Design the driven wheel of a 50:19 spur pair in an electric hand. It is also the slipping member of the overload clutch.

The datum is a plane square to the wheel's axis. On the plus side a hardened cone runs from 0.15 mm (radius 10.08) to 1.0 mm (radius 10.46), at 24 degrees to the axis. A mirror-image cone faces it on the minus side. Springs push the two together with 810 N, and your wheel is held between them alone. The springs are 20 mm across and lie from −1.0 to −2.4.

The pinion has 19 teeth, module 0.5, 20 degrees, at 17.25 mm centres, and spans −2.6 to +1.1. Fixed walls stand at −2.9 and +1.6, and the housing at 13.5 mm radius. The drive brings up to 2.1 N m, and at most 43 rpm; the clutch slips at up to 3.2 N m. Molybdenum grease throughout. 1,000 pieces yearly.

The ratio and centres fix 50 teeth of module 0.5, so the pitch radius is 12.5 mm and the slipping clutch loads the teeth with 3.2 / 0.0125 = 256 N. Such small teeth need hard flanks, and the cones need a hard face that won't gall. 16MnCr5, turned, hobbed and case-hardened, gives both; the cones are ground afterwards to remove the distortion.

The wheel has no bore of its own. Two inner cones, each 1 mm long and narrowing from 21 to 20.1 mm, centre it and carry the clutch torque. Their mates touch over 0.85 mm, about 60 mm², so 810 / sin 24° puts 33 MPa on them. A 0.2 mm land separates the cones.

The width is 3.5 mm, from −2.4 to +1.1, within the pinion's. On the minus side the 21 mm mouth runs straight for 1.3 mm and houses the springs with 0.5 mm all round. The rim keeps 1.4 mm under the teeth, and the 26 mm tip circle clears the housing by 0.5.

The part in FreeCAD (millimetres):

```python
"""Gear wheel. Its minus face lies at z = 0, and the brief's datum at z = 2.4; +z is the plus side."""

import FreeCAD as App
import Part
from FreeCAD import Vector
from math import acos, cos, degrees, pi, radians, sin, tan


def polar(r, angle):
    return Vector(r * cos(radians(angle)), r * sin(radians(angle)), 0)


FLOAT = 0.1  # end play between machined faces
WHEEL = (0.5, 50, 0, 1)  # module, teeth, shift, addendum
BACKLASH = 0.06  # off each gear's teeth, in modules
WHEEL_W = 3.5
CLUTCH_D = 21
CLUTCH_CONE = 1
CLUTCH_ANGLE = 24
SPRING_T = 0.6
SPRING_DISH = 0.2
SPRINGS = 2
SPRING_FITTED = SPRINGS * SPRING_T + SPRING_DISH


def gear_face(gear, backlash=BACKLASH):
    """Involute teeth, 20 degrees, with a tooth on +x."""
    m, count, shift, addendum = gear
    alpha, step = radians(20), 360 / count
    base = m * count / 2 * cos(alpha)
    root = m * (count / 2 - 1.25 + shift)
    tip = m * (count / 2 + addendum + shift)

    def involute(r):
        return tan(acos(base / r)) - acos(base / r)

    def half(r):
        return degrees((pi / 2 + 2 * shift * tan(alpha) - backlash) / count + tan(alpha) - alpha - involute(r))

    flank = (root, root + 0.45 * (tip - root), tip)
    edges = []
    for k in range(count):
        middle = k * step
        arcs = [
            [polar(r, middle - half(r)) for r in flank],
            [polar(tip, middle + a) for a in (-half(tip), 0, half(tip))],
            [polar(r, middle + half(r)) for r in reversed(flank)],
            [polar(root, middle + a) for a in (half(root), step / 2, step - half(root))],
        ]
        edges += [Part.Arc(*points).toShape() for points in arcs]
    return Part.Face(Part.Wire(edges))


CLUTCH_R, NEAR_MOUTH = CLUTCH_D / 2, SPRING_FITTED - FLOAT
WAIST_R = CLUTCH_R - CLUTCH_CONE * tan(radians(CLUTCH_ANGLE))  # between the wheel's two cones
WAIST_W = WHEEL_W - NEAR_MOUTH - 2 * CLUTCH_CONE

bore = [
    Part.makeCylinder(CLUTCH_R, NEAR_MOUTH),
    Part.makeCone(CLUTCH_R, WAIST_R, CLUTCH_CONE, Vector(0, 0, NEAR_MOUTH)),
    Part.makeCylinder(WAIST_R, WAIST_W, Vector(0, 0, NEAR_MOUTH + CLUTCH_CONE)),
    Part.makeCone(WAIST_R, CLUTCH_R, CLUTCH_CONE, Vector(0, 0, WHEEL_W - CLUTCH_CONE)),
]

wheel = gear_face(WHEEL).extrude(Vector(0, 0, WHEEL_W)).cut(bore)

result = wheel
Part.show(result)
```
